- Holds the lamp, mask and circuit board of an optical encoder. z = 0 is the motor plate it stands on, z to the rear.
- Plate: round recess 47 mm across, 4.5 mm deep, M2.5 threads at (±19, 0), whose screws press on the base through washers 8 mm across, at 0.2 N m. A cable lug lies above y = 16, within x ±13.
- The base must be centred there by itself and turn ±5° for adjustment before it is locked.
- Turning parts on the axis: hub 18 mm across from z 2.5, glass disc 33 mm across from z 9.5 to 10.5.
- Lamp 3 mm across, shining to the rear at (0, −14.5). Over it lies a mask 4 × 4 × 0.5 mm, 0.3 mm short of the disc.
- Board underside at z 12.2. It has 2.4 mm holes at (±16.0, ±11.2) for 2.2 × 9.5 tapping screws and 2 mm holes at (±18.3, −6.7) for location. The lamp's leads rise at (0, −20).
- 20,000 a year; tools without slides.

Lamp, mask and board must keep their places round a turning disc, so I put them all on one moulding. PBT with glass is stiff and takes tapping screws.

A plain rim would need play in the 47 mm recess. The base is 46.7 mm across instead, with three small pads reaching 47.06 mm, which are crushed on entry and centre it. Curved slots over the two threads let it turn ±5°. The 8 mm washers press on the base with about 12 MPa, which PBT with glass bears.

The plate is 2 mm thick and stays 0.5 mm below the hub. It is cut flat at y = 14.5 to clear the lug.

Four posts, 5 mm thick, carry the board at z 12.2 and pass the disc's edge with 0.6 mm to spare. Two thinner ones end in dowels of 1.95 mm that locate it. Fully round, these two posts would strike the 8 mm washers at 3.7°. Each is therefore cut hollow on that side, up through its dowel so that the mould still opens straight, and clears the washer by 0.25 mm at 5°. The dowels keep about three quarters of their round, enough to locate the board.

A tower holds the lamp. Its top has a nest 4.4 mm square and 0.3 mm deep, with room to centre the mask before bonding. The lamp's pocket and lead channel open at the underside, so the mould opens straight.

The model, in CadQuery:

```python
"""Encoder base."""

import math
import cadquery as cq

QUADRANTS = ((1, 1), (-1, 1), (-1, -1), (1, -1))
PLAY = 0.05
RIM_ID = 47
BASE_D, BASE_T, BASE_FLAT, BASE_HOLE = RIM_ID - 0.3, 2, 14.5, 16
PAD_D, PAD_R, PAD_ANGLES = RIM_ID + 0.06, 1, (30, 150, 270)  # three pads are crushed in the plate's pilot and centre the base
FIX_R, SLOT_W, SLOT_SWING = 19, 2.8, 5  # the motor's assembly brings the commutation angle within 3 degrees; these slots trim it
POST_R, POST_D, POST_ANGLE, POST_HOLE, POST_DEPTH = 19.5, 5, 35, 1.85, 9.5
POST_SPOTS = [(s * POST_R * math.cos(math.radians(POST_ANGLE)), t * POST_R * math.sin(math.radians(POST_ANGLE))) for s, t in QUADRANTS]
DOWEL_POST_D, DOWEL_D, DOWEL_L, DOWEL_ANGLE = 3, 2, 2, 20  # two moulded dowels locate the board
DOWEL_SPOTS = [(s * POST_R * math.cos(math.radians(DOWEL_ANGLE)), -POST_R * math.sin(math.radians(DOWEL_ANGLE))) for s in (1, -1)]
WASHER_D, WASHER_GAP = 8, 0.25  # the screws' washers, and their distance from the dowel posts at the end of the swing
WASHER_SPOTS = [(s * FIX_R * math.cos(math.radians(SLOT_SWING)), -FIX_R * math.sin(math.radians(SLOT_SWING))) for s in (1, -1)]
TRACK_R = 14.5  # the line track, over the LED and the mask
LED_D = 3
LED_AT = 1.5
LED_LEAD_R = 20
DISC_AT = 9.5
DISC_T = 1
OPTIC_GAP = 0.3
MASK_T = 0.5
SENSOR_GAP = 0.8
SENSOR_T = 0.9
TOWER_W, NEST_W, NEST_DEPTH = 6.6, 4.4, 0.3  # in its nest the mask is set to the pads' circle within 0.02 under a camera, and bonded
MASK_AT = DISC_AT - OPTIC_GAP - MASK_T
BOARD_AT = DISC_AT + DISC_T + SENSOR_GAP + SENSOR_T


def polar(r, angle):
    return r * math.cos(math.radians(angle)), r * math.sin(math.radians(angle))


def turned(*points):
    """The solid of revolution about z of an outline of (r, z)."""
    return cq.Workplane("XZ").polyline(points).close().revolve(360, (0, 0, 0), (0, 1, 0))


def cone(r1, r2, height):
    return turned((0, 0), (r1, 0), (r2, height), (0, height))


def peg(d, length):
    """From z = 0, with a lead-in at its tip."""
    edge = d / 4
    return turned((0, 0), (d / 2, 0), (d / 2, length - edge), (d / 2 - edge / 2, length), (0, length))


def arc_slot(middle):
    """A slot for a fixing screw, through the base, along the screws' circle."""
    inner, outer = FIX_R - SLOT_W / 2, FIX_R + SLOT_W / 2
    start, end = middle - SLOT_SWING, middle + SLOT_SWING
    return (
        cq.Workplane("XY")
        .moveTo(*polar(outer, start))
        .threePointArc(polar(outer, middle), polar(outer, end))
        .tangentArcPoint(polar(inner, end), relative=False)
        .threePointArc(polar(inner, middle), polar(inner, start))
        .tangentArcPoint(polar(outer, start), relative=False)
        .close()
        .extrude(BASE_T)
    )


def base_underside():
    """What the mould's flat half forms: the LED's pocket and the channel for its leads."""
    pocket = cq.Workplane("XY").center(0, -TRACK_R).circle(2.1).extrude(LED_AT + 1, taper=1)
    channel = (
        cq.Workplane("XY")
        .center(0, -(TRACK_R + LED_LEAD_R + 0.8) / 2)
        .rect(3.6, LED_LEAD_R + 0.8 - TRACK_R)
        .extrude(1.1, taper=1)
    )
    return pocket.union(channel)


base = (
    cq.Workplane("XY")
    .circle(BASE_D / 2)
    .circle(BASE_HOLE / 2)
    .extrude(BASE_T)
    .union(
        cq.Workplane("XY")
        .pushPoints([polar(PAD_D / 2 - PAD_R, a) for a in PAD_ANGLES])
        .circle(PAD_R)
        .extrude(BASE_T)
    )
    .cut(cq.Workplane("XY").box(BASE_D, BASE_D, BASE_T, centered=(True, False, False)).translate((0, BASE_FLAT, 0)))
    .cut(cq.Workplane("XY").center(0, -LED_LEAD_R).rect(3.6, 1.6).extrude(BASE_T))
)
for middle in (0, 180):
    base = base.cut(arc_slot(middle))

post = cone(POST_D / 2, POST_D / 2 - 0.15, BOARD_AT)
post_hole = turned((0, 0), (1.2, 0), (POST_HOLE / 2 + 0.03, -0.5), (POST_HOLE / 2 - 0.06, -POST_DEPTH), (0, -POST_DEPTH))
for x, y in POST_SPOTS:
    base = base.union(post.translate((x, y, 0))).cut(post_hole.translate((x, y, BOARD_AT)))

dowel_post = cone(DOWEL_POST_D / 2, DOWEL_POST_D / 2 - 0.15, BOARD_AT)
dowel = peg(DOWEL_D - PLAY, DOWEL_L)
for x, y in DOWEL_SPOTS:
    base = base.union(dowel_post.translate((x, y, 0))).union(dowel.translate((x, y, BOARD_AT)))

# The dowels and their posts are cut hollow, with draft, where the washers come nearest
washer_room = cone(WASHER_D / 2 + WASHER_GAP, WASHER_D / 2 + WASHER_GAP + 0.15, BOARD_AT + DOWEL_L)
for x, y in WASHER_SPOTS:
    base = base.cut(washer_room.translate((x, y, BASE_T)))

# The tower holds the LED and, in a nest over it, the mask
tower = (
    cq.Workplane("XY", origin=(0, -TRACK_R, BASE_T))
    .placeSketch(cq.Sketch().rect(TOWER_W, TOWER_W).vertices().fillet(1.2))
    .extrude(MASK_AT + NEST_DEPTH - BASE_T, taper=1)
)
nest = cq.Workplane("XY", origin=(0, -TRACK_R, MASK_AT)).box(NEST_W, NEST_W, NEST_DEPTH, centered=(True, True, False))
led_hole = cone(LED_D / 2 + PLAY / 2, LED_D / 2 + 2.5 * PLAY, MASK_AT).translate((0, -TRACK_R, 0))

result = base.union(tower).cut(nest).cut(led_hole).cut(base_underside())
```
